- Keeps water out between a corrugated plastic hose and the rigid collar it plugs into, on a flexible trunking length rated IP55.
- Hose: 34.5 mm over its crests and 29.8 mm at the groove roots. The crests are rounded, 1.5 mm wide and at 2.5 mm pitch, which leaves 1 mm grooves.
- Collar, measured from its mouth: the bore is about 36 mm for 11 mm, then a cone leads down to 34.9 mm where the part works. The part sits in the hose groove that ends up 15 mm in.
- The hose is pushed 20 mm into the collar with the part already on it.
- In use the hose may swivel, and it can shift 0.2 mm sideways.
- Surrounding air is at 35 °C, and loaded wires warm the hose from inside.
- 40,000 needed a year.

The ring must stay in its groove while the hose is pushed home, then fill the gap to the collar. A plain cord wider than the 1 mm groove would sit on the crests and could roll off them. So I give the cord a foot: 0.8 mm wide, standing in the groove, with a 1.2 mm round cord along its outer edge.

The bore is 29.4 mm, so the ring is slightly stretched on the 29.8 mm root and stays put. Outside it is 36 mm. That makes 3.3 mm of rubber in a space of (34.9 - 29.8) / 2 = 2.55 mm, a squeeze of about 23 %, which also presses the cord onto the crests. If the hose shifts 0.2 mm, the looser side is still squeezed by about 0.5 mm.

EPDM stands warmth and ageing. It is compression moulded and parted at a face of the foot, which keeps flash off the cord's crest.

The part in OpenSCAD (millimetres):

```openscad
// Conduit seal. Its foot stands in a groove of the conduit, and its cord is squeezed between two crests and the collar.

$fn = 96;

RING_SEAL_D = 36;
RING_SEAL_BORE = 29.4;
RING_SEAL_FOOT = 0.8;
RING_SEAL_CORD = 1.2;

rotate_extrude() {
    translate([(RING_SEAL_D - RING_SEAL_CORD) / 2, 0])
        circle(d = RING_SEAL_CORD);
    translate([RING_SEAL_BORE / 2, -RING_SEAL_FOOT / 2])
        square([(RING_SEAL_D - RING_SEAL_CORD - RING_SEAL_BORE) / 2, RING_SEAL_FOOT]);
}
```
